One earthed frame must carry the pump motor and electronics above our heated bath. It stands on a vented frame, 160 mm wide, from y = -69 to 107. Datum: pump axis at that frame's top; y rearward, z up, in mm.

The 1.5 kg motor bolts down at radius 48 on both axes and blows air down within radius 29. Stems 6.5 thick rise at (±40, 34), (-46, -22) and (62, -35), a capillary at (-58, 18), an M4 bonding stud at (66, 58).

The rear carries a mains inlet (cut-out 27.5 x 20), breaker (22 x 30), M10 limiter, M16 cord gland, and a board on 122 x 68 centres with mains in its lower half. Hot hose ports protrude below at x = ±22.

A front bezel, leaning back 5.5°, screws on at x = ±62, 20 up. The cover is 165 wide outside; its side tabs, at y = -35 to -28, 20 to 41 and 95 to 102, rest at z = 11. Four M4 screws hold it to the rear wall, at x = ±72, 28 and 112 up.

Supply 115 V, 13.1 A. Room 5 to 40 °C. 3,000 a year.

Floor, rear wall and front flange are one folded piece of 1.2 mm DC01 steel, so a single earth stud serves them all. It is laser-cut and powder coated, with the earth points masked.

The motor stands on the floor over a 60 mm hole, which passes all its air down into the vented frame. The stems have 13 mm holes for soft grommets.

The rear wall leans forward 6.5°. Inlet, breaker, limiter and gland share a row 26 mm up, below the board. Inlet and gland sit outermost, at x = -49 and 52, so both cords hang clear of the hot ports. Fifteen air slots, 3 x 20 mm, lie at the board's upper edge, away from its mains copper.

The front flange is 28 mm high and leans back 5.5° to meet the bezel. Side sills 12.6 mm high stiffen the floor's edges. Their notches are 1.6 mm deep, which puts the cover's tabs at 11 mm, and are 7 to 11 mm longer than the tabs, so the cover drops in easily.

The model, in CadQuery:

```python
"""Chassis."""

from math import cos, radians, sin
import cadquery as cq

FRAME_T = 1.2  # sheet gauge; the inside bend radius is one thickness
EDGE_BREAK = 0.25  # on the cut edges of sheets that are too large to tumble
M4_CLEAR = 4.8
GLAND_HOLE = 16.2
M3_STANDOFF = 4.2
M4_CLINCH = 5.4
TAPPING_CLEAR = 4.0
HEAD_W = 165
HEAD_H = 131.5
SEAM = [(-52.5, 3), (-82, 60), (-76, 145)]
SILL_H = 12.6
NOTCHES = [(-44, -26), (15, 43), (90, 104)]
TAB_Z = 11
CHASSIS_W, CHASSIS_FRONT, CHASSIS_REAR, BACK_LEAN = 158, -62, 122, 6.5
FACE_LEAN = 5.5
BULKHEAD = cq.Plane((0, CHASSIS_FRONT, 0), (1, 0, 0), (0, -cos(radians(FACE_LEAN)), sin(radians(FACE_LEAN))))
BACK = cq.Plane((0, CHASSIS_REAR, 0), (1, 0, 0), (0, -cos(radians(BACK_LEAN)), -sin(radians(BACK_LEAN))))
POWER_HOLES = (122, 68)
POWER_V = 88
LIMITER_U, INLET_U, BREAKER_U, GLAND_U, ROW_V = -11, -49, 22, 52, 26  # both cords hang outboard of the hot ports
INTAKE = (20, 3)
INTAKE_V = 121
INLET_HOLE = (27.5, 20)
BREAKER_HOLE = (22, 30)
POST_R = 48
MOTOR_VENTS = (22, 14)
HEATER_COIL = (34, 7.5, 6)
LEG_X = 40
SENSOR_AT, FLOAT_AT, BULB_HOLE, BUSH_HOLE, BUNG_HOLE, STEM_HOLE = (-46, -22), (62, -35), (-58, 18), 10.3, 7, 13
EARTH_STUDS = [(-66, 58), (66, 58)]
LEGS = [(x, HEATER_COIL[0]) for x in (-LEG_X, LEG_X)]
BUSHED = [*LEGS, SENSOR_AT, FLOAT_AT]
POSTS = [(POST_R, 0), (0, POST_R), (-POST_R, 0), (0, -POST_R)]
SIDES = (-1, 1)
STANDOFFS = [(s * POWER_HOLES[0] / 2, POWER_V + r * POWER_HOLES[1] / 2) for s in SIDES for r in SIDES]
COVER_SCREWS = [(s * 72, v) for s in SIDES for v in (28, 112)]
BEZEL_SCREWS = [(s * 62, 20) for s in SIDES]


def folded(plane, corners, t, width):
    """A strip of sheet, centred on the plane, bent round outside corners that run anticlockwise."""
    outside = [cq.Vector(*corner) for corner in corners]
    normals = [cq.Vector(0, 0, 1).cross((b - a).normalized()) for a, b in zip(outside, outside[1:])]
    inside = [
        p + (m + n) * (t / (1 + m.dot(n)))
        for p, m, n in zip(outside, normals[:1] + normals, normals + normals[-1:])
    ]
    strip = (
        cq.Workplane(plane)
        .workplane(offset=-width / 2)
        .polyline([(p.x, p.y) for p in outside + inside[::-1]])
        .close()
        .extrude(width)
    )
    for skin, r in ((outside, 2 * t), (inside, t)):
        for corner in skin[1:-1]:
            at = plane.toWorldCoords((corner.x, corner.y)).toTuple()
            strip = strip.edges(cq.selectors.NearestToPointSelector(at)).fillet(r)
    return strip


def behind_seam(reach=200):
    """All that lies behind the bezel's seam."""
    return (
        cq.Workplane("YZ", origin=(-reach, 0, 0))
        .polyline([(SEAM[0][0], -reach), (reach, -reach), (reach, reach), (SEAM[-1][0], reach), *SEAM[::-1]])
        .close()
        .extrude(2 * reach)
    )


x, top, lip = HEAD_W / 2, BACK.toWorldCoords((0, 145)), BULKHEAD.toWorldCoords((0, 28))

sills = folded(
    cq.Plane.named("XZ"), [(-x, SILL_H), (-x, 0), (x, 0), (x, SILL_H)], FRAME_T, 2 * (CHASSIS_REAR - 3)
).intersect(behind_seam())
for a, b in NOTCHES:
    sills = sills.cut(
        cq.Workplane("XY").box(HEAD_W, b - a, 5, centered=(True, True, False)).translate((0, (a + b) / 2, TAB_Z))
    )

chassis = folded(
    cq.Plane.named("YZ"),
    [(lip.y, lip.z), (CHASSIS_FRONT, 0), (CHASSIS_REAR, 0), (top.y, top.z)],
    FRAME_T,
    CHASSIS_W,
).union(sills)

# the back: its arched top, the intake slots and the cut-outs for inlet and breaker
chassis = chassis.cut(
    cq.Workplane(BACK)
    .moveTo(-x, HEAD_H - 1)
    .threePointArc((0, HEAD_H + 6), (x, HEAD_H - 1))
    .lineTo(x, 150)
    .lineTo(-x, 150)
    .close()
    .extrude(FRAME_T)
)
chassis = chassis.cut(
    cq.Workplane(BACK).center(0, INTAKE_V).rarray(7, 1, 15, 1).slot2D(*INTAKE, 90).extrude(FRAME_T)
)
for u, size in ((INLET_U, INLET_HOLE), (BREAKER_U, BREAKER_HOLE)):
    chassis = chassis.cut(cq.Workplane(BACK).center(u, ROW_V).rect(*size).extrude(FRAME_T))

# the floor
for places, d in (
    ([(0, 0)], 2 * MOTOR_VENTS[0] + MOTOR_VENTS[1] + 2),  # the motor's air leaves through the riser and keeps vapour out
    (POSTS, 4.3),
    (BUSHED, STEM_HOLE),
    ([BULB_HOLE], BUNG_HOLE),
    (EARTH_STUDS[:1], 4),
    (EARTH_STUDS[1:], M4_CLEAR),
):
    chassis = chassis.cut(cq.Workplane("XY").pushPoints(places).circle(d / 2).extrude(FRAME_T))

# round holes in the back and the bulkhead
for plane, places, d in (
    (BACK, [(LIMITER_U, ROW_V)], BUSH_HOLE),
    (BACK, [(GLAND_U, ROW_V)], GLAND_HOLE),
    (BACK, STANDOFFS, M3_STANDOFF),
    (BACK, COVER_SCREWS, M4_CLINCH),
    (BULKHEAD, BEZEL_SCREWS, TAPPING_CLEAR),
):
    chassis = chassis.cut(
        cq.Workplane(plane).workplane(offset=-6).pushPoints(places).circle(d / 2).extrude(12)
    )

# break the long edges of the cut faces, but not the round holes
result = (
    chassis.faces()
    .filter(lambda f: 2 * f.Area() / f.outerWire().Length() < 1.1 * FRAME_T)
    .edges()
    .filter(lambda e: e.Length() > 4 * FRAME_T and not e.IsClosed())
    .chamfer(EDGE_BREAK)
)
```
